Inside a strain wave gear, a flexing nylon cup must be held to a steel output hub. This piece does so from within the cup, and helps to carry the torque across. Zero is the hub's end face; distances run forward, into the cup.

- Cup boss: 2.8 mm thick from zero, 23 mm across, with four 4.8 mm holes on a 15 mm circle, chamfered 0.3 mm at the front. Outside the boss the cup's 1 mm floor flexes twice per turn of the input.
- Four M3 button-head screws, 8 mm long, go into the hub on the same circle. Heads are 5.7 mm across and 1.65 mm high; the hub has 4.2 mm of thread. The screws have a locking patch and are tightened to 0.7 N m.
- The screws must keep their preload although nylon creeps.
- A 6 mm shaft turns through the centre, and screw heads on that shaft pass at 7.3 mm.
- Torque: 3.5 N m at peak. Assume that this piece carries it alone.
- 50 a year, indoors, in grease.

Creep settles the layout: if the screws squeezed only nylon, they would go slack. Four posts therefore pass through the boss and seat on the hub, so the clamping force runs through metal. They are 2.76 mm long, 0.04 mm shorter than the boss, which is just enough to nip it.

The posts are 4.84 mm across, a 0.04 mm press in the cup's holes, and take the torque without play. Each carries 3.5 / 0.0075 / 4 = 117 N, or 9.7 MPa on the nylon behind the chamfer. A 3.2 mm hole for the screw leaves 0.8 mm of wall. The posts only stand on the hub, so friction passes the torque on. At a coefficient of 0.15, dry, each screw must clamp with 117 / 0.15 = 780 N, which takes about 0.2 × 0.003 × 780 = 0.47 N m; the other 0.23 N m is left for the patch's drag. That isn't enough: an M3 patch may drag with up to about 0.43 N m, which leaves 0.27 N m, or 450 N a screw, and the posts would slip at 2 N m. The 0.7 N m must therefore come on top of the drag, measured as each screw runs in; a steel M3 screw bears the 1.13 N m that this can add up to. Grease under the posts would use up the 0.23 N m that is then to spare, so their ends and the hub's face must be wiped clean before they meet.

The disc is 23 mm across, like the boss, and 2 mm thick. The screw heads then stay 0.9 mm clear of those on the shaft, and 3.2 mm of screw enters the hub. Its edge toward the floor has a 0.8 mm radius, because the nylon flexes over it. A 7 mm bore clears the shaft. It is turned from 6061 bar, and the posts are milled out of a land left for them.

The part in build123d (millimetres):

```python
"""Clamp disc. z = 0 is its face on the cup's floor, 2.76 mm in front of the hub's end face; z points to the hub."""

from build123d import *

OUTPUT_BEARING = (20, 31, 5)  # the hub's bearing: bore, outside, width
M3_CLOSE = 3.2
COVER_L, RING_L, REAR_L = 7.4, 13.2, 19.4
LIP_T = 1.6  # behind the output bearing
CUP_L = 22.4
CUP_FLOOR = 1
CUP_GAP = 0.5  # between its mouth and the cover
CUP_BOSS_D = 23
HUB_IN_CUP = 1.3
HUB_SCREWS, HUB_CIRCLE = 4, 15
DISC_T, DISC_BORE, DISC_EDGE_R = 2, 7, 0.8
POST_HOLE_D, POST_PRESS, BOSS_NIP = 4.8, 0.04, 0.04  # the disc's posts are tight in the cup, and a little shorter than its boss
RING_Y = COVER_L
REAR_Y = RING_Y + RING_L
BACK_Y = REAR_Y + REAR_L
CUP_Y = RING_Y + CUP_GAP
OUTPUT_BEARING_Y = BACK_Y - LIP_T - OUTPUT_BEARING[2]
HUB_Y = OUTPUT_BEARING_Y - HUB_IN_CUP
FLOOR_Y = CUP_Y + CUP_L - CUP_FLOOR
DISC_Y = FLOOR_Y + BOSS_NIP
POST_D, POST_L = POST_HOLE_D + POST_PRESS, HUB_Y - DISC_Y
ON_BASE = (Align.CENTER, Align.CENTER, Align.MIN)
UNDER_TOP = (Align.CENTER, Align.CENTER, Align.MAX)


def rim_at(part, diameter, z):
    """The round edges of that diameter at that height."""
    return [e for e in part.edges().filter_by(GeomType.CIRCLE) if abs(2 * e.radius - diameter) < 1e-4 and abs(e.arc_center.Z - z) < 1e-4]


with BuildPart() as disc:
    Cylinder(CUP_BOSS_D / 2, DISC_T, align=UNDER_TOP)
    # The cup's floor flexes over a round edge
    fillet(rim_at(disc, CUP_BOSS_D, 0), DISC_EDGE_R)
    Hole(DISC_BORE / 2)
    # The posts take the cup's torque and seat on the hub, so that the screws clamp metal only
    with PolarLocations(HUB_CIRCLE / 2, HUB_SCREWS):
        Cylinder(POST_D / 2, POST_L, align=ON_BASE)
        Hole(M3_CLOSE / 2)

result = disc.part
```
